Needed: a sealed joint between a rigid ASA suction pipe and the flexible valve sleeve that is pushed over its end, inside a pool cleaner. With the pipe's lower end as zero, the pipe is 26.4 mm outside and 24 mm in bore, and stops at a flange 14 mm up. The sleeve's bore is 28.5 mm and starts 1 mm below the pipe's end. It has an inside bead 0.4 mm high, 7.5 mm up, and an outer ring there keeps it from spreading. The joint must hold 0.3 bar and stay put while the valve pulses six times a second, yet the sleeve has to go on, wet, by hand. The water is chlorinated. The yearly quantity is 40,000.

The room between pipe and sleeve is about 1 mm, too little for a separate seal that could roll or get lost when the sleeve is changed. So the cuff is TPU, injection moulded straight onto the pipe in a second tool. The TPU is of polyether type, as the polyester type slowly breaks down in pool water.

It is 28.8 mm across, which stretches the sleeve by 0.15 mm a side and seals it. The wall is 1.2 mm. A 1 mm lip covers the pipe's end face, so the bore runs on at 24 mm without a hard edge against the sleeve.

The first 3.5 mm taper from 27.4 mm to the full diameter, so the sleeve starts easily. A groove 0.4 mm deep takes its bead. The groove's lower flank is steep and resists pulling off, while its upper flank is long and gentle.

The model, in FreeCAD:

```python
"""Pipe cuff."""

import FreeCAD as App
import Part
from FreeCAD import Vector

OUTLET_END_STATION = 156
RING_STATION = 147
RING_L = 5
PIPE_BORE_R = 12
PIPE_START_STATION = 142
SPIGOT_R = 13.2
CUFF_R = 14.4
CUFF_LIP = 1
CUFF_LEAD = 3.5
CUFF_GROOVE = 0.4
CUFF_GROOVE_STATION = RING_STATION + RING_L / 2


def half_section(points, origin=0):
    """The face of (radius, station) points, for a revolve about z. origin is the station of z = 0."""
    corners = [Vector(r, 0, station - origin) for r, station in points]
    return Part.Face(Part.makePolygon(corners + corners[:1]))


def cuff_groove(radius):
    """The cuff's groove, for the bead inside the sleeve: steep against pulling off, gentle for pushing on."""
    return [(radius - deep * CUFF_GROOVE, CUFF_GROOVE_STATION + up) for deep, up in ((0, -1.2), (1, -0.9), (1, -0.2), (0, 1.4))]


def make_pipe_cuff():
    tip = PIPE_START_STATION - CUFF_LIP
    section = half_section([(PIPE_BORE_R, tip), (CUFF_R - 0.7, tip), (CUFF_R, tip + CUFF_LEAD), *cuff_groove(CUFF_R), (CUFF_R, OUTLET_END_STATION),
                            (SPIGOT_R, OUTLET_END_STATION), (SPIGOT_R, PIPE_START_STATION), (PIPE_BORE_R, PIPE_START_STATION)], PIPE_START_STATION)
    return section.revolve(Vector(0, 0, 0), Vector(0, 0, 1), 360)


result = make_pipe_cuff()
Part.show(result)
```
